A toy robot bank needs its front closed below the mouth. Heights are from the base's top face, x to the right from the middle.
- The base is 2.5 thick, with a slot 12 × 2.7 at x 0. The table lies 4.1 below its top, and the bank needs a foot here.
- Side walls end in upright tabs, 11.8 × 2.5, at x ±29, height 28.5. A motor partition has one of 10.3 × 2.5 at x 6, height 43.2. All three stand 2.3 out from this wall's inner face and take a 2.3 screw with a 5 head.
- The hinged face above is 65 wide. Its lower edge is an arc from height 72 at x ±32.5 to 67.8 in the middle. It must come to rest on the side walls, not here.
- A crank turns beside the right edge: axis 11.25 behind this wall's inner face, height 51.2, reach 14.5, nearest face at x 32.65.
- Yearly need: 50,000.

I make it 65 mm wide to line up with the face, from laser-cut 2.5 mm plywood. The top edge repeats the face's arc 0.3 mm lower, so the head lands on the side walls.

A straight right edge would pass the crank with 0.15 mm to spare. A notch 2.25 mm deep raises that to 2.4 mm. At the inner face the crank sweeps 2 × √(14.5² − 11.25²) = 18.3 mm of height, and the notch's floor is 19.5 mm long. The flanks run out at 45° to 24 mm at the edge. The left edge has the same notch.

Slots 2.7 mm wide take the three tabs: 12 mm long for the side walls, 10.5 mm for the partition. The tabs end 0.2 mm short of this wall's outer face, so the screw heads clamp it. The bottom tab, 11.8 mm wide, goes 4.1 mm down through the base as a foot. It needs no screw, so it has no slit.

CAD program (build123d, mm):

```python
"""Front wall."""

from build123d import *

T = 2.5  # basswood plywood, as sold for model kits
PLAY = 0.2
SLOT_W = T + PLAY
TAB_OUT = T - PLAY  # short of flush, so that the screw bears on the slotted panel
TAB_R = 0.5
LONG_SLOT = 12
MID_SLOT = 10.5
SLIT_IN = 5  # past the tab's shoulder
CORNER_R = 1
PILOT = 1.8  # slits and holes that a screw cuts into
DOME_H = 1.4
WIDTH = 65
BODY_H = 72
FOOT = DOME_H + PLAY  # the walls' tabs stand out under the base as feet, and keep its screw heads off the table
SIDE_X = 29  # middle of the side walls
FRONT_TAB_H = 28.5
CHIN = 4.2  # the mouth's curve dips so far
MOUTH_GAP = 0.3
NOTCH_L = 24  # in both edges of the front wall; the crank passes the right one
SIDE_OUT = SIDE_X + T / 2
WALL_Z = FOOT + T
MOTOR_H = 51.2
INNER_X = 6  # middle of the inner plate
INNER_TAB_H = 43.2


def tab(at, angle, slot, slit=SLIT_IN, out=TAB_OUT):
    """A tab on an edge, pointing along angle, for a slot of that length."""
    with Locations(Location(at, angle)):
        RectangleRounded(2 * out, slot - PLAY, TAB_R)
        if slit:
            with Locations((-slit, 0)):
                Rectangle(slit + out + PLAY, PILOT, align=(Align.MIN, Align.CENTER), mode=Mode.SUBTRACT)


def slots(places, length, angle=0):
    with Locations(*places):
        Rectangle(length, SLOT_W, rotation=angle, mode=Mode.SUBTRACT)


def recess(at, angle, floor, deep):
    """A recess with 45 degree flanks in an edge; at angle 0 it goes in toward +y."""
    with Locations(Location(at, angle)):
        Trapezoid(floor + 2 * deep, deep, 45, align=(Align.CENTER, Align.MIN), mode=Mode.SUBTRACT)


def pair(x, y):
    return [(-x, y), (x, y)]


def mouth_panel(mouth, far):
    """A panel from a straight edge at far to the mouth's curve, whose ends lie at mouth."""
    with BuildSketch() as blank:
        with BuildLine():
            Polyline((-WIDTH / 2, mouth), (-WIDTH / 2, far), (WIDTH / 2, far), (WIDTH / 2, mouth))
            ThreePointArc((WIDTH / 2, mouth), (0, mouth - CHIN), (-WIDTH / 2, mouth))
        make_face()
        fillet(blank.vertices(), CORNER_R)
    return blank.sketch


notch = WIDTH / 2 - SIDE_OUT
with BuildPart() as wall:
    with BuildSketch():
        add(mouth_panel(BODY_H - MOUTH_GAP, 0))
        tab((0, 0), -90, LONG_SLOT, slit=0, out=WALL_Z)
        for s in (-1, 1):
            recess((s * WIDTH / 2, MOTOR_H), s * 90, NOTCH_L - 2 * notch, notch)
        slots(pair(SIDE_X, FRONT_TAB_H), LONG_SLOT, 90)
        slots([(INNER_X, INNER_TAB_H)], MID_SLOT, 90)
    extrude(amount=T)

result = wall.part
```
